This is the outer wall of a removable catalyst bed that wraps round one side of a square machine. It holds loose 4 mm carbon pellets and lets 400 m³/h through.

Datum: the machine's vertical axis, and the lower lid's top face. The screen is welded between two lids 248 mm apart, whose ends are 152 mm from the axis. An inner screen's outer face is at 228 mm. Outside lie 5 mm of foam, then a strap at 267.5 mm. Corners are centred at 212, ±212.

At both ends, close the bed inwards towards the chamber walls, whose outer faces are at y ±196. A foam edge seal there needs a 4 mm gap. A 10 mm threaded boss for the pull knob is welded in at y 0, 233 mm up.

The pellets settle in use and are damp with peroxide. 300 a year.

Damp peroxide and welding settle the material: 304 stainless, 1 mm thick. It is laser-cut flat with all its slots, then the ends are folded and the two corners rolled to a 50 mm outside radius. It is coated after the bed is welded.

The outer face stands 262 mm from the axis, which leaves room for the foam under the strap and 33 mm for carbon. Each end turns in and stops at y ±200, the 4 mm gap that the edge seal asks for.

The slots are 3 × 48 mm, narrower than a pellet. There are 208 of them in the three flat faces, about 0.03 m² open, so air passes at some 3.7 m/s with little loss. The rolled corners stay plain. The top 32 mm is also blank: when the fill settles, air still can't slip over it. A 10.2 mm hole takes the boss.

The part in build123d (millimetres):

```python
"""Outer screen. z is the height above the floor; the lower lid's top face is at z 147."""

from build123d import *

HALF, CORNER = 272, 60  # the casing's half width and corner radius
CORNER_AT = HALF - CORNER
CHASSIS_Z = 129
CHASSIS_T = 15
FLOOR_Z = CHASSIS_Z + CHASSIS_T
THICK = 3
CASING_Z = 400
PARTITION_Z = CASING_Z
CHAMBER_Y = 196
BED_GAP = 2
RETURN_GAP = 4
BED_END = 152
BED_OUT = 262
SCREEN_T = 1
BED_Z = (FLOOR_Z + THICK, PARTITION_Z - BED_GAP - THICK)
SLOT_W, SLOT_L, SLOT_PITCH, SLOT_ROWS, SLOT_WEB = 3, 48, 9, 4, 6  # holds 4 mm pellets; the top 32 are blank, so that a settled fill leaves no way past
STRAP_X = 267.5
KNOB_Z = 380
BOSS_D = 10
UP = (0, 0, 1)
RIGHT = (1, 0, 0)
REAR = (0, 1, 0)
BOTH = (1, -1)
HANG = (Align.CENTER, Align.CENTER, Align.MAX)


def spots(points, way=UP):
    """Places whose z axis points that way."""
    return [Plane(point, z_dir=way).location for point in points]


def opposed(places):
    """These places, then the same on the other side of the machine."""
    return [Rot(0, 0, turn) * place for turn in (0, 180) for place in places]


KNOBS = opposed(spots([(STRAP_X, 0, KNOB_Z)], RIGHT))


def outline(corners, plane=Plane.XY, inset=0):
    """A sketch through corners (u, v) or (u, v, radius), drawn in by inset."""
    with BuildSketch() as sketch:
        Polygon(*[corner[:2] for corner in corners], align=None)
        for corner in corners:
            if corner[2:] and corner[2]:
                fillet(sketch.vertices().sort_by_distance((*corner[:2], 0))[0], corner[2])
        if inset:
            offset(amount=-inset, kind=Kind.INTERSECTION)
    return plane * sketch.sketch


def folded(path, thickness, plane):
    """The section of a bent sheet that lies left of path; a corner's third number is its inside radius, else one thickness."""
    points = [Vector(*corner[:2]) for corner in path]
    ways = [(b - a).normalized() for a, b in zip(points, points[1:])]
    near, far = [], []
    for corner, point, before, after in zip(path, points, ways[:1] + ways, ways + ways[-1:]):
        radius, turn = corner[2] if corner[2:] else thickness, before.cross(after).Z
        other = point + Vector(UP).cross(before + after) * (thickness / (1 + before.dot(after)))
        bent = abs(turn) > 1e-6
        near.append((point.X, point.Y, bent * (radius + thickness * (turn > 0))))
        far.append((other.X, other.Y, bent * (radius + thickness * (turn < 0))))
    return outline(near + far[::-1], plane)


def level(z):
    return Plane.XY.offset(z)


def holes(where, diameter, depth=12):
    """Holes from just above each place, down its z axis."""
    with Locations(*[place * Pos(0, 0, 1) for place in where]):
        Cylinder(diameter / 2, depth + 1, align=HANG, mode=Mode.SUBTRACT)


def wrap(half, end):
    """A path round one side of the machine, on the outer face of a sheet."""
    return [(end, -half), (half, -half), (half, half), (end, half)]


def wrapped(half, end, thickness, z, returns=0):
    """The section of a sheet round the right side, its corners concentric with the casing's."""
    a, b, c, d = wrap(half, end)
    path = [a, (*b, half - CORNER_AT - thickness), (*c, half - CORNER_AT - thickness), d]
    return folded([(end, -returns), *path, (end, returns)] if returns else path, thickness, level(z))


def slot_field(half):
    """Slots in the three flat faces of a screen."""
    rise = SLOT_L + SLOT_WEB
    middle = BED_Z[0] + (SLOT_ROWS * rise + SLOT_WEB) / 2
    with BuildSketch(Plane((half - 2, 0, middle), REAR, RIGHT)) as side_slots:
        with Locations((-106, 0), (106, 0)), GridLocations(SLOT_PITCH, rise, 21, SLOT_ROWS):
            Rectangle(SLOT_W, SLOT_L)
    with BuildSketch(*[Plane(((BED_END + CORNER_AT) / 2 + 2, side * (half - 2), middle), RIGHT, (0, side, 0)) for side in BOTH]) as end_slots:
        with GridLocations(SLOT_PITCH, rise, 5, SLOT_ROWS):
            Rectangle(SLOT_W, SLOT_L)
    extrude(Sketch(side_slots.sketch.faces() + end_slots.sketch.faces()), 3, mode=Mode.SUBTRACT)


with BuildPart() as screen:
    extrude(wrapped(BED_OUT, BED_END + 2, SCREEN_T, BED_Z[0], CHAMBER_Y + RETURN_GAP), BED_Z[1] - BED_Z[0], dir=UP)
    slot_field(BED_OUT)
    holes(KNOBS[:1], BOSS_D + 0.2)

result = screen.part
```
